Carry a robot's shoulder plate on top of its upright tube. Datum: tube axis at the plate's underside, y back, z up.
- Tube: 20 mm square, top at z = −10. M4 bolts from the rear at z = −17 and −31 stand out 7 mm in front.
- Plate: M3 holes at x = ±21, y = ±12; 3.05 mm dowel holes at x = ±18, y = 0. Screw tips come 0.5 mm through at x = ±25, y = 0.
- Tablet clip in front: a tongue 55.7 mm wide, ending at y = −18.6, with M3 threads in its sides at y = −23, z = −14. It must be clamped, and be able to rise 7 mm.
- Circuit board behind: 58 x 30 mm, centred at z = −24, holes 50 x 22 mm apart.
- A lead with a 9.5 x 3.8 mm plug passes from the rear up through the plate's 26 x 24 mm window.
- Two cords down the sides need strain relief.
- Load: 0.3 N m from an arm held out sideways. Five a year.

So many neighbours meet here that one sintered PA12 block, 62 x 38 x 38 mm, is simpler than an assembly. It is printed with the tube's socket upright.

The socket is 20.3 mm wide and open to the rear. The bolts draw its 8 mm front wall, which holds their inserts, onto the tube without any need to squeeze plastic round it.

The deck is 9 mm thick for the plate's M3 inserts. Two reamed holes take press-fit dowels, which locate the plate. At 42 mm between screws, 0.3 N m is only 7 N.

The clip is held between two ears, 3 mm thick. They must close 0.15 mm a side, so a slit 12 mm long behind each makes it a free leaf at least 22 mm long. About 10 N or less closes it. Upright slots in the ears let the clip settle on the tablet.

Below the deck the block is hollow on both sides. Four posts carry the board, a channel 14 x 7 mm passes the lead's plug, and two tabs below take cable ties.

CAD program (build123d, mm):

```python
"""Yoke."""

from build123d import *

PLAY = 0.15  # a side, where a printed pocket takes a part
LEAD_IN = 0.5
M3_CLEAR = 3.4
PILOT, PILOT_DEPTH, TAPPING_BOSS = 1.6, 7.5, 5  # for 2 mm tapping screws
M3_INSERT = (4, 5)
M4_INSERT = (5.6, 5.8)
BOLT_L = 30
DOWEL = (3, 10)
WALL = 2.5
CRADLE_TOP = 6
SHOULDER_Z = 372
SPINE_W = 20
SPINE_TOP = 368
SPINE_SEAT = SPINE_W + 2 * PLAY
BRIDGE = (19, 12, 3)  # steel plate under a bolt's head; it bears on the tube's side walls
BOLT_HOLE = BOLT_L - BRIDGE[2] - SPINE_W + 1  # deep, beyond the tube
CLIP_SLIDE = 7
YOKE_TOP = SHOULDER_Z + CRADLE_TOP
YOKE_HALF, YOKE_FRONT, YOKE_BACK, YOKE_H = 31, -18, 20, 38
EAR_T, EAR_FRONT, EAR_H, EAR_SCREW = 3, -28, 25, (-23, -14)
EAR_SLIT = (1.5, 12)  # lets an ear close on the upper clip
YOKE_BOLTS_Z, YOKE_CHEEK, YOKE_DECK, LEAD_WAY = (-17, -31), 3, 9, (14, 7)
TIE_TAB, TIE_TAB_Y, TIE_Z = (4, 5, 13), 14, -46  # a cord is tied to each
TIE_BAND = (1, 2.5)
YOKE_SCREWS = [(x, y) for x in (-21, 21) for y in (-12, 12)]
YOKE_DOWELS, DOWEL_DEPTH = [(-18, 0), (18, 0)], 5  # they locate the shoulder plate
DOWEL_PRESS = 0.05
PLATE_WINDOW = (26, 24)
HUB_Z = -24
HUB_POST = 4
HUB_HOLES = [(x, y) for x in (-25, 25) for y in (-11, 11)]
NECK_FOOT_CIRCLE = 50
NECK_FOOT_SCREWS = [(NECK_FOOT_CIRCLE / 2 * x, NECK_FOOT_CIRCLE / 2 * y) for x, y in ((1, 0), (0, 1), (-1, 0), (0, -1))]
TIP_ROOM = (4, 1.5)
DOWN = (Align.CENTER, Align.CENTER, Align.MAX)
SIDES = (-1, 1)


def seat(at, out):
    return Location(Plane(at, z_dir=out))


def seats(points, z, out=1):
    return [seat((x, y, z), (0, 0, out)) for x, y in points]


def block(x, y, z, mode=Mode.ADD):
    """A box between the limits x, y and z."""
    with Locations((sum(x) / 2, sum(y) / 2, sum(z) / 2)):
        Box(abs(x[1] - x[0]), abs(y[1] - y[0]), abs(z[1] - z[0]), mode=mode)


def both(half):
    return (-half, half)


def holes(places, d, depth, lead_in=0.0):
    with Locations(*places):
        Cylinder(d / 2, depth, align=DOWN, mode=Mode.SUBTRACT)
        if lead_in:
            Cone(d / 2, d / 2 + lead_in, lead_in, align=DOWN, mode=Mode.SUBTRACT)


def posts(places, d, length):
    """Bosses that end at the seats."""
    with Locations(*places):
        Cylinder(d / 2, length, align=DOWN)


def insert_holes(places, insert):
    """The insert's seat, and room beyond it for the screw's tip."""
    holes(places, insert[0], insert[1] + 1.5)


def pocket(plane, width, length, depth):
    """A rectangular pocket below the plane, with a lead-in at its mouth."""
    with BuildSketch(plane) as room:
        Rectangle(width, length)
    extrude(room.sketch, -depth, mode=Mode.SUBTRACT)
    with BuildSketch(plane) as mouth:
        Rectangle(width + 2 * LEAD_IN, length + 2 * LEAD_IN)
    with BuildSketch(plane.offset(-LEAD_IN)) as throat:
        Rectangle(width, length)
    loft([mouth.sketch.face(), throat.sketch.face()], mode=Mode.SUBTRACT)


def facing(at, out, across=(1, 0, 0)):
    return Plane(at, x_dir=across, z_dir=out)


def front_seats(points, y, out=-1):
    return [seat((x, y, z), (0, out, 0)) for x, z in points]


def hub_place():
    return Location(facing((0, YOKE_BACK + HUB_POST, HUB_Z), (0, 1, 0), (-1, 0, 0)))


socket = YOKE_H - (YOKE_TOP - SPINE_TOP)
with BuildPart() as p:
    block(both(YOKE_HALF), (YOKE_FRONT, YOKE_BACK), (-YOKE_H, 0))
    fillet(p.edges().filter_by(Axis.Z).group_by(Axis.Y)[-1], 2)
    for side in SIDES:
        block((side * (YOKE_HALF - EAR_T), side * YOKE_HALF), (EAR_FRONT, YOKE_FRONT), (-EAR_H, 0))
        block((side * (SPINE_W / 2 + YOKE_CHEEK), side * (YOKE_HALF - EAR_T)), (YOKE_FRONT + WALL, YOKE_BACK - 4.5), (-YOKE_H, -YOKE_DECK), Mode.SUBTRACT)
        block((side * (YOKE_HALF - EAR_T - EAR_SLIT[0]), side * (YOKE_HALF - EAR_T)), (YOKE_FRONT, YOKE_FRONT + EAR_SLIT[1]), (-YOKE_H, 0), Mode.SUBTRACT)
        tab, end = (side * (YOKE_HALF - TIE_TAB[0]), side * YOKE_HALF), -YOKE_H - TIE_TAB[2]
        block(tab, [TIE_TAB_Y + y for y in both(TIE_TAB[1] / 2)], (end, -YOKE_H))
        block(tab, [TIE_TAB_Y + y for y in both(TIE_TAB[1] / 2 + 1.5)], (end, TIE_Z - TIE_BAND[1] / 2))
    with BuildSketch(Plane.YZ):
        with Locations((EAR_SCREW[0], EAR_SCREW[1] + CLIP_SLIDE / 2 - 0.5)):
            SlotCenterToCenter(CLIP_SLIDE + 1, M3_CLEAR, rotation=90)
    extrude(amount=YOKE_HALF, both=True, mode=Mode.SUBTRACT)
    # the spine's seat is open to the rear, so that the bolts draw the front wall onto it
    pocket(facing((0, YOKE_BACK, -YOKE_H), (0, 1, 0)), SPINE_SEAT, 2 * socket, YOKE_BACK + SPINE_W / 2)
    # the lead comes in from the rear, and turns up here through the plate's window
    block(both(PLATE_WINDOW[0] / 2), both(PLATE_WINDOW[1] / 2), (-LEAD_WAY[1], 0), Mode.SUBTRACT)
    block(both(LEAD_WAY[0] / 2), (0, YOKE_BACK), (-LEAD_WAY[1], 0), Mode.SUBTRACT)
    holes(front_seats([(0, z) for z in YOKE_BOLTS_Z], -SPINE_W / 2, 1), M4_INSERT[0], BOLT_HOLE)
    insert_holes(seats(YOKE_SCREWS, 0), M3_INSERT)
    holes(seats(YOKE_DOWELS, 0), DOWEL[0] - DOWEL_PRESS, DOWEL_DEPTH, 0.3)
    holes(seats(NECK_FOOT_SCREWS[::2], 0), *TIP_ROOM)
    hub = [hub_place() * Pos(x, y) for x, y in HUB_HOLES]
    posts(hub, TAPPING_BOSS, HUB_POST)
    holes(hub, PILOT, PILOT_DEPTH)

result = p.part
```
